Design the rain cover for the middle of a robot's deck, between two towers. The datum is the deck's top, the centreline and the body's front face.

The towers' inner faces stand at x ±207 and are 136 mm high. Their front inner corners are cut off by 34 mm. The joint to each tower will be filled with sealant. The deck is 25 mm thick and runs from 5 to 335 mm behind the front. Its front and rear edges must be covered out to x ±320, and have M4 threads at x ±144, 15 mm below the top.

Three sensors stand on the cover by M16 stems, at x -164, 0 and 164 and 291, 294 and 291 mm back. They weigh 0.22, 0.65 and 0.22 kg. Their leads need 70 mm of height above the deck. We make 50 a year.

The cover is a strip of 5 mm ABS, bent hot along four lines over the deck from front to rear and then painted. Nothing is joined, so the top has no seams but the two along the towers.

Between the towers it is 410 mm wide, which leaves 2 mm a side for sealant. Lower down a sloped face widens to 456 mm and follows the towers' cut corners. Below that, ears 639 mm wide and 22.5 mm high cover the deck's edges under the towers.

The top stands 94 mm above the deck, so 89 mm is free inside for the leads, and it stays below the towers. Three 16.5 mm holes take the sensors. Four M4 screws, two in front and two behind, hold the cover. Its ears lie under the towers, so it has to go on before them.

CAD program (CadQuery, mm):

```python
"""Hood. x = 0 is the centreline, y = 0 the body's front face, with y to the rear; z = 0 is the ground, 1296 below the deck's top."""

import math
import cadquery as cq

BODY_DEPTH = 340
SHELL = 5
HOT_BEND = 10
DECK_Z = 1271
DECK_T = 25
DECK_TOP = DECK_Z + DECK_T
TOWER_IN = 207
TOWER_CHAMFER, HOOD_TOP, HOOD_GAP, HOOD_FOOT, POD_IN = 34, 1390, 2, 228, 320  # the gap to each tower is sealed; half width at the foot of the hood's bevel
HOOD_PATH = [(0, DECK_Z + 1), (0, 1305), (TOWER_CHAMFER, 1322), (TOWER_CHAMFER, HOOD_TOP), (BODY_DEPTH, HOOD_TOP), (BODY_DEPTH, DECK_Z + 1)]
BAND_SCREWS = [(x, 1281) for x in (-144, 144)]
WEATHER_Y = 294
DOME_X = 164
DOME_Y = 291
CLEARANCE = {3: 3.4, 4: 4.5, 5: 5.5, 6: 6.6, 8: 9, 10: 11, 12: 13.5}

HOOD_UNITS = [(-DOME_X, DOME_Y), (0, WEATHER_Y), (DOME_X, DOME_Y)]
HOOD_X, HOOD_EARS = TOWER_IN - HOOD_GAP, DECK_TOP - 1.5  # half width between the towers; under them its ears cover the deck's edges

knee, foot = HOOD_PATH[1:3]
run, rise = foot[0] - knee[0], foot[1] - knee[1]
bevel, bend = math.hypot(run, rise), math.tan(math.atan2(run, rise) / 2)

# the inner face of the bent sheet, from front to rear
inside = [
    (SHELL, DECK_Z + 1),
    (knee[0] + SHELL, knee[1] - SHELL * bend),
    (foot[0] + SHELL, foot[1] - SHELL * bend),
    (TOWER_CHAMFER + SHELL, HOOD_TOP - SHELL),
    (BODY_DEPTH - SHELL, HOOD_TOP - SHELL),
    (BODY_DEPTH - SHELL, DECK_Z + 1),
]
hood = cq.Workplane("YZ").polyline(HOOD_PATH + inside[::-1]).close().extrude(HOOD_FOOT, both=True)

# each bend has HOT_BEND on its inside and the sheet's thickness more on its outside
bends = [
    (HOT_BEND + SHELL, [knee, inside[2], HOOD_PATH[3], HOOD_PATH[4]]),
    (HOT_BEND, [inside[1], foot, inside[3], inside[4]]),
]
for radius, corners in bends:
    for y, z in corners:
        hood = hood.edges(cq.selectors.NearestToPointSelector((0, y, z))).fillet(radius)

# the bevel narrows along the towers' chamfers
bevel_plane = cq.Plane(origin=(0, *knee), xDir=(1, 0, 0), normal=(0, -rise, run))
taper = [(HOOD_FOOT, (HOT_BEND + SHELL) * bend), (HOOD_X, bevel - HOT_BEND * bend), (HOOD_X, 400), (HOOD_FOOT, 400)]
for side in (-1, 1):
    hood = hood.cut(
        cq.Workplane(bevel_plane).polyline([(side * x, s) for x, s in taper]).close().extrude(250, both=True)
    )

# ears
for y in (SHELL, BODY_DEPTH):
    hood = hood.union(
        cq.Workplane("XZ", origin=(0, y, (HOOD_PATH[0][1] + HOOD_EARS) / 2))
        .rect(2 * POD_IN - 1, HOOD_EARS - HOOD_PATH[0][1])
        .extrude(SHELL)
    )

# band screws, through front and rear
hood = hood.cut(cq.Workplane("XZ").pushPoints(BAND_SCREWS).circle(CLEARANCE[4] / 2).extrude(-BODY_DEPTH))

# units on the top
hood = hood.cut(cq.Workplane("XY", origin=(0, 0, HOOD_TOP)).pushPoints(HOOD_UNITS).circle(16.5 / 2).extrude(-SHELL))

result = hood
```
